Inside a rack power unit, a network card is pushed in from the front by feel, with the unit running, and must meet a connector on a controller board behind it. The card is 56 mm wide and 1.6 mm thick, its middle 53.1 mm above the unit's underside, and it enters through a slot 58 × 9 mm in the front face; the connector's mouth is 75 mm behind that face and pushes back with up to 40 N. From the card's centreline, the front face and the underside, this part holds the controller by M3 screws at x ±37, heights 16 and 66, against a plane 90 mm back, and stands on a 1.2 mm floor with M3 screws from below at x ±18, 25 and 70 mm back, within x ±50; 3,000 a year, dry indoor air, with a cable passing its edges.

Card, connector and controller have to line up, so one folded piece locates all three. It is a U of 1 mm galvanised steel, 57 mm wide inside, which leaves the card 0.5 mm at each side.

The guides are lanced from the walls, so they need no extra parts. Pairs of lips 53 mm long stand 3 mm inwards and leave 2.4 mm for the 1.6 mm board. Ahead of them, lips sloped at 15° form a funnel about 9.5 mm high at its mouth, matching the front slot. It narrows to 2.2 mm, less than the guides behind, so the board's edge meets no step.

Four tabs, 12 mm high, fold outwards to carry the controller. The upper two, nearer the connector, take 15 N each, 7.5 mm from the wall: 112 / 2 = 56 MPa. All the screws run in drawn collars, tapped 2.1 mm deep. The piece is punched and folded, then tumbled to take the burrs off the edges that the cable passes.

The part in FreeCAD (millimetres):

```python
"""Card cage."""

from math import cos, radians, sin, sqrt
import FreeCAD as App
import Part
from FreeCAD import Vector

T, R = 1, 1  # sheet, inner bend radius
TRAY_T = 1.2  # floor that the cage stands on
COLLAR_H = 1.1
CARD_Z = 61.2
CARD_TOP = -7.3
PCB_T = 1.6
CARD_MID = CARD_Z + CARD_TOP - PCB_T / 2
CAGE_W, CAGE_Y, CAGE_H, CAGE_BACK = 57, (4, 85), 72, 90  # inside width, walls, their top, face of the tabs
GUIDE_L, GUIDE_GAP, GUIDE_H, GUIDE_Y = 53, 2.4, 3, 49.5
RAMP_L, RAMP_ANGLE, THROAT, THROAT_Y = 14, 15, 2.2, 20  # the funnel ahead of the guides is about as high as the front slot
RAMP_Y = THROAT_Y - RAMP_L / 2 * cos(radians(RAMP_ANGLE))
RAMP_DZ = (THROAT + T) / 2 + RAMP_L / 2 * sin(radians(RAMP_ANGLE))
CAGE_TAB, CAGE_SCREWS = (14, 12), [(x, y) for x in (-18, 18) for y in (25, 70)]
CONTROL_Z = 41
CONTROL_HOLES = [(x, y) for x in (-37, 37) for y in (-25, 25)]
SIDES = (-1, 1)


def trough(width, bottom, radius):
    """Block as long as the walls, up to their top, with its lower edges rounded."""
    block = Part.makeBox(
        width, CAGE_Y[1] - CAGE_Y[0], CAGE_H - bottom, Vector(-width / 2, CAGE_Y[0], bottom)
    )
    edges = [
        e for e in block.Edges
        if e.BoundBox.ZMax < bottom + 0.1 and e.BoundBox.YLength > 1
    ]
    return block.makeFillet(radius, edges)


def tab(s, z):
    """Tab bent outward from the rear end of a wall."""
    inner, outer, end = CAGE_W / 2, CAGE_W / 2 + T, CAGE_W / 2 + CAGE_TAB[0]
    bend = outer + R
    start = CAGE_BACK - T - R

    def point(x, y):
        return Vector(s * x, y, z - CAGE_TAB[1] / 2)

    def arc(a, radius, b):
        middle = point(bend - radius / sqrt(2), start + radius / sqrt(2))
        return Part.Arc(a, middle, b).toShape()

    wire = Part.Wire([
        Part.makeLine(point(inner, CAGE_Y[1]), point(inner, start)),
        arc(point(inner, start), R + T, point(bend, CAGE_BACK)),
        Part.makeLine(point(bend, CAGE_BACK), point(end, CAGE_BACK)),
        Part.makeLine(point(end, CAGE_BACK), point(end, CAGE_BACK - T)),
        Part.makeLine(point(end, CAGE_BACK - T), point(bend, CAGE_BACK - T)),
        arc(point(bend, CAGE_BACK - T), R, point(outer, start)),
        Part.makeLine(point(outer, start), point(outer, CAGE_Y[1])),
        Part.makeLine(point(outer, CAGE_Y[1]), point(inner, CAGE_Y[1])),
    ])
    return Part.Face(wire).extrude(Vector(0, 0, CAGE_TAB[1]))


def tapped(part, places, direction, t=T):
    """Extruded collars, tapped M3, behind the places."""
    collars = [Part.makeCylinder((3 + t) / 2, t + COLLAR_H, p, direction) for p in places]
    holes = [Part.makeCylinder(3 / 2, t + COLLAR_H, p, direction) for p in places]
    return part.multiFuse(collars).cut(holes)


x = (CAGE_W + T) / 2
cage = trough(CAGE_W + 2 * T, TRAY_T, R + T).cut(trough(CAGE_W, TRAY_T + T, R))
for hx, hz in CONTROL_HOLES:
    cage = cage.fuse(tab(hx / abs(hx), CONTROL_Z + hz))

for s in SIDES:  # two lanced lips guide each edge of the card, and two sloping ones lead it in
    for up in SIDES:
        for length, y, dz, slope in (
            (GUIDE_L, GUIDE_Y, (GUIDE_GAP + T) / 2, 0),
            (RAMP_L, RAMP_Y, RAMP_DZ, RAMP_ANGLE),
        ):
            place = Vector(s * x, y, CARD_MID + up * dz)
            height = GUIDE_H + T / 2
            window = Part.makeBox(
                T, length, height, Vector(-T / 2, -length / 2, min(0, up * height))
            )
            lip = Part.makeBox(
                GUIDE_H + T, length, T,
                Vector(-s * GUIDE_H / 2 - (GUIDE_H + T) / 2, -length / 2, -T / 2),
            )
            for shape in (window, lip):
                shape.rotate(Vector(0, 0, 0), Vector(1, 0, 0), -up * slope)
                shape.translate(place)
            cage = cage.cut(window).fuse(lip)

cage = tapped(cage, [Vector(hx, CAGE_BACK, CONTROL_Z + hz) for hx, hz in CONTROL_HOLES], Vector(0, -1, 0))
cage = tapped(cage, [Vector(sx, sy, TRAY_T) for sx, sy in CAGE_SCREWS], Vector(0, 0, 1))
result = cage.removeSplitter()
Part.show(result)
```
